Two pivots in a lifter's tilting head each turn on one of these parts. It passes through two 12 mm side plates whose outer faces lie 52 mm from the middle, with reamed 20 mm holes. Between the plates a sleeve swings on two dry bushes of 20 mm bore. Each bush is 20 mm long, with its middle 28 mm from the centre. The load reaches 26 kN across the axis. The pin must be held at both ends and come out to either side for service. Rain reaches it. Two go into each of 120 machines, so 240 a year.

Bending decides the material. Each bush passes on 13 kN, 18 mm from the middle of its side plate, so the moment is 234 N·m. Allowing for the end holes, a 20 mm pin sees about 310 N/mm². That is close to the yield of S355 but less than half that of quenched and tempered 42CrMo4. The bushes see 26,000 / (2 × 20 × 20) = 33 N/mm².

Bright bar is cut to 104.2 mm, chamfered, tapped M10 at both ends and ground to 19.95, which runs freely in the bushes. The pin has no head, so it can be pushed out either way. Bolts with large washers hold it. It stands 0.1 mm proud of each plate, so the washers tighten on the pin without squeezing the plates. Zinc plating keeps rust off.

CAD program (OpenSCAD, mm):

```openscad
// Pivot pin.

$fn = 96;

RUN = 0.05; // comes off a shaft that runs in a bush or a reamed hole
LEAD = 1; // lead-in chamfer
INNER = 80;
CHEEK_T = 12;
PIVOT_D = 20;
PIVOT_THREAD = 21;
SIDES = [-1, 1]; // right, left

eps = 0.01;

// A bore from the origin down along -z.
module bore(d, deep) {
    translate([0, 0, -deep])
        cylinder(d = d, h = deep + eps);
}

// A blind thread, with its core hole three pitches deeper.
module tapped(d, pitch, deep) {
    bore(d, deep);
    bore(d - pitch, deep + 3 * pitch);
}

// A centred cylinder with both ends chamfered.
module chamfered_rod(d, h, c) {
    hull() {
        cylinder(d = d, h = h - 2 * c, center = true);
        cylinder(d = d - 2 * c, h = h, center = true);
    }
}

d = PIVOT_D;
thread = 10;
pitch = 1.5;
deep = PIVOT_THREAD;

half = INNER / 2 + CHEEK_T + 0.1;

difference() {
    chamfered_rod(d - RUN, 2 * half, LEAD);
    for (side = SIDES)
        rotate([90 * (1 - side), 0, 0])
            translate([0, 0, half])
                tapped(thread, pitch, deep);
}
```
